- First gear stage of a robot's shoulder: a motor drives it at 3,000 rpm, and it turns a bronze gear.
- Gear: module 1.25, 60 teeth, 4.9 degree helix, right hand, single start. Centres 45 mm.
- Datum: the mesh point, along the motor's axis, minus toward the motor.
- Motor shaft: 7.98 mm, ending at -28.5, with a flat centred at -42.
- One ball bearing 6802 (15 x 24 x 5), from -35 to -30, takes the thrust both ways: 130 N at most. There is no support beyond the gear.
- At assembly the piece passes through a 21.5 mm hole, from the motor's side.
- Open, greased, dusty. One a year.

A single bearing has to locate this worm both ways, so the bearing's inner ring sits between an 18 mm collar and a snap ring. The collar still passes the 21.5 mm hole. The seat is 15.01 mm, a light press, and the ring's groove is 1.3 mm wide and 14.4 mm across.

Everything is turned from one piece of C45, so thread and seat run true. The thread is 17.2 mm across and 22 mm long, enough for the 20 mm chord that the gear's tips cut at its pitch line. It runs out into an 11 mm neck, just below the thread's root.

The 8 mm motor bore is blind and ends inside the collar, which leaves the overhung neck solid. Gear forces bend the neck with about 2 N m, some 15 MPa. A tapped M4 hole at -42 puts the set screw on the motor's flat.

The part in build123d (millimetres):

```python
"""Motor worm."""

import math
from typing import NamedTuple
from build123d import *

def cos(degrees):
    return math.cos(math.radians(degrees))


class Turned(NamedTuple):
    """A round piece along Z from start: its steps outside and inside, each (diameter, the z at which it ends); 0 is solid."""

    start: float
    outside: list
    inside: list = []
    edge: float = 0.5  # lead-in chamfer on every outer corner

    @property
    def end(self):
        return self.outside[-1][1]


class Mesh(NamedTuple):
    """A single-start, right-hand worm and its wheel, 20 degree pressure angle. The pair is run in, and works in EP2 grease."""

    module: float
    teeth: int
    helix: float
    centres: float
    width: float  # of the wheel
    thread: float  # length of the worm's thread
    root_gap: float  # width of the worm's groove at its root
    backlash: float
    rim_d: float = 0  # over the edges of a throated wheel

    @property
    def wheel_r(self):
        return self.module * self.teeth / cos(self.helix) / 2

    @property
    def wheel_d(self):
        return round(2 * (self.wheel_r + self.module), 2)

    @property
    def worm_d(self):
        return round(2 * (self.centres - self.wheel_r + self.module), 2)

    @property
    def root_d(self):
        return round(self.worm_d - 4.5 * self.module, 2)

    @property
    def lead(self):
        return round(math.pi * self.module / cos(self.helix), 3)


SEAT_GRIP = 0.01  # interference of the ball bearing's inner ring on its seat
BEARINGS = {"6001": (12, 28, 8, 17.1), "6003": (17, 35, 10, 22.8), "6802": (15, 24, 5, 17.9), "6901": (12, 24, 6, 15.8)}  # bore, outside, width, inner ring
FIRST = Mesh(module=1.25, teeth=60, helix=4.9, centres=45, width=15, thread=22, root_gap=1, backlash=0.1)
MOTOR_SHAFT_D = 8
NECK_D, NECK_END = 11, 19  # along a motor's worm, from the mesh
WORM_THREAD = [(NECK_D, -FIRST.thread / 2), (FIRST.worm_d, FIRST.thread / 2)]
HANGER_BORE, HANGER_SEAT, HANGER_SEAT_L = BEARINGS["6802"][:3]
HANGER_Z = -35
WORM_RING_GROOVE_D, WORM_RING_T, WORM_RING_D = 14.4, 1.3, 17.4  # snap ring SW 15
MOTOR_WORM = Turned(-47, [(HANGER_BORE + SEAT_GRIP, HANGER_Z + HANGER_SEAT_L), (18, -NECK_END), *WORM_THREAD], [(MOTOR_SHAFT_D, -28)])
SET_SCREW_Z = {"Slew": -28, "Shoulder": -42, "Elbow": -28}


def contour(steps, start, edge, way=1):
    """The corners (r, z) of a stepped outside (way 1) or bore (way -1), with each corner that stands out chamfered."""
    points = []
    for k, (d, end) in enumerate(steps):
        r, begin = d / 2, steps[k - 1][1] if k else start
        rises = [way * (r - steps[j][0] / 2) if 0 <= j < len(steps) else r for j in (k - 1, k + 1)]
        first, last = (min(edge, rise / 2) if d and rise > 0.3 else 0 for rise in rises)
        points += [(r - way * first, begin), (r, begin + first)] if first else [(r, begin)]
        points += [(r, end - last), (r - way * last, end)] if last else [(r, end)]
    return points


def inside_contour(piece):
    """The bore's corners; a blind bore ends in the drill's point."""
    points = contour(piece.inside, piece.start, min(piece.edge, 0.5), -1) if piece.inside else [(0, piece.start)]
    if piece.inside and piece.inside[-1][1] < piece.end:
        d, end = piece.inside[-1]
        points[-2:] = [(d / 2, end), (0, end + 0.3 * d)]
    return points if points[-1][1] == piece.end else [*points, (0, piece.end)]


def half_section(piece):
    bore = inside_contour(piece)
    while len(bore) > 2 and bore[0][0] == bore[1][0] == 0 and bore[2][0] == 0:
        del bore[1]
    with BuildSketch(Plane.XZ) as section:
        Polygon(*contour(piece.outside, piece.start, piece.edge), *bore[::-1], align=None)
    return section.sketch


def worm_grooves(mesh):
    """The turns of a worm's groove; at z = 0 it looks along +X."""
    depth = (mesh.worm_d - mesh.root_d) / 2 + 0.3
    root, mouth = mesh.root_gap / 2, mesh.root_gap / 2 + depth * math.tan(math.radians(20))
    with BuildPart() as turn:
        with BuildLine():
            Helix(mesh.lead, mesh.lead, mesh.root_d / 2)
        with BuildSketch(Plane.XZ):
            with Locations((mesh.root_d / 2, 0)):
                Polygon((0, -root), (depth, -mouth), (depth, mouth), (0, root), align=None)
        sweep(is_frenet=True)
    count = math.ceil((mesh.thread / 2 + mouth) / mesh.lead - 0.5)
    return [Pos(0, 0, (k - 0.5) * mesh.lead) * Rot(0, 0, 180) * turn.part for k in range(-count, count + 1)]


def holes(diameter, points, plane=Plane.XY):
    with BuildSketch(plane) as shape:
        with Locations(*points):
            Circle(diameter / 2)
    return shape.sketch


def tube(diameter, wall, plane=Plane.XY):
    with BuildSketch(plane) as ring:
        Circle(diameter / 2)
        Circle(diameter / 2 - wall, mode=Mode.SUBTRACT)
    return ring.sketch


def motor_worm(piece, joint):
    with BuildPart() as worm:
        revolve(half_section(piece), Axis.Z)
        for groove in worm_grooves(FIRST):
            add(groove, mode=Mode.SUBTRACT)
        extrude(holes(4, [(0, SET_SCREW_Z[joint])], Plane.YZ), amount=-10, mode=Mode.SUBTRACT)
    return worm.part


with BuildPart() as worm:
    add(motor_worm(MOTOR_WORM, "Shoulder"))
    extrude(tube(WORM_RING_D, (WORM_RING_D - WORM_RING_GROOVE_D) / 2, Plane.XY.offset(HANGER_Z)), amount=-WORM_RING_T, mode=Mode.SUBTRACT)

result = worm.part
```
